A 13 kg spraying drone has a flat body made of two plates, 30 mm apart. Please design the top one.

Measure from the body's vertical axis, with angles from straight ahead. Six arm hinges stand at 30°, 90° and so on. Each takes four M3 screws, 124.5 and 132.5 mm out along the arm's line and 11 mm to either side of it. Each also has a step at 139 mm, and the plate must stay inside it. Six spacers take M3 screws at 120 mm, at 0°, 60° and so on. A hexagonal cover, 271 mm across flats inside, with a flat straight ahead, drops over everything.

The electronics between the plates must be reachable with this plate in place. A satellite receiver, 44 mm across and centred 88 mm straight ahead, stands up through the plate's level.

Someone leaning on an arm puts 25 N m into its hinge. Used outdoors; 300 a year.

The 25 N m reaches the two plates as a pair of forces 30 mm apart, so this one carries about 830 N in its own plane. Four screws share that at 208 N each, or 35 MPa where a 3 mm screw bears on 2 mm sheet. Flat 6061-T6 of that thickness is enough, cut by laser and lacquered against the weather.

The outline is a hexagon 264 mm across flats, which leaves at least 3.5 mm to the cover all round. Its corners are cut off at 138.5 mm, half a millimetre short of the hinges' steps.

The middle is open, 200 mm across flats, so that hands and plugs reach the electronics. That leaves a frame 32 mm wide. The opening's corners have a radius of 25 mm. In front it widens into a bay of 24 mm radius, 2 mm clear of the receiver. The frame is still 20 mm wide there, with one spacer hole in it. All screw holes are 3.4 mm.

The part in build123d (millimetres):

```python
"""Upper plate."""

import math
from build123d import *

ARM_ANGLES = [30 + 60 * k for k in range(6)]
HINGE_R = 157.5
PLATE_T = 2
M3_CLEAR = 3.4
FORK_STEP = -18.5
FORK_HOLES = [(x, y) for x in (-33, -25) for y in (-11, 11)]
UPPER_HALF, UPPER_TIP, HATCH_HALF = 132, HINGE_R + FORK_STEP - 0.5, 100
SPACER_R = 120
PEDESTAL_X = 88
HATCH_BAY = 24


def polar(r, angle):
    return r * math.cos(math.radians(angle)), r * math.sin(math.radians(angle))


def near(shapes, *points):
    """The vertex or edge nearest to each point."""
    return [shapes.sort_by_distance(point)[0] for point in points]


def hexagon(half, tip):
    """A hexagon with a corner toward each arm, cut off at tip."""
    with BuildSketch() as outline:
        RegularPolygon(half, 6, major_radius=False, rotation=ARM_ANGLES[0])
        RegularPolygon(tip, 6, major_radius=False, mode=Mode.INTERSECT)
    return outline.sketch


def round_arms(r, y=0.0):
    """The six points at r along each arm and y beside it."""
    return [tuple((Rot(0, 0, a) * Pos(r, y)).position)[:2] for a in ARM_ANGLES]


FORK_SCREWS = [p for x, y in FORK_HOLES for p in round_arms(HINGE_R + x, y)]
SPACERS = [polar(SPACER_R, a - 30) for a in ARM_ANGLES]

with BuildPart() as plate:
    with BuildSketch() as hatch:
        RegularPolygon(HATCH_HALF, 6, major_radius=False, rotation=ARM_ANGLES[0])
        fillet(hatch.vertices(), 25)
        with Locations((PEDESTAL_X, 0)):
            Circle(HATCH_BAY)
        fillet(near(hatch.vertices(), (HATCH_HALF, HATCH_BAY), (HATCH_HALF, -HATCH_BAY)), 12)
    with BuildSketch() as outline:
        add(hexagon(UPPER_HALF, UPPER_TIP))
        fillet(outline.vertices(), 5)
        with Locations(*FORK_SCREWS, *SPACERS):
            Circle(M3_CLEAR / 2, mode=Mode.SUBTRACT)
    extrude(outline.sketch - hatch.sketch, PLATE_T)

result = plate.part
```
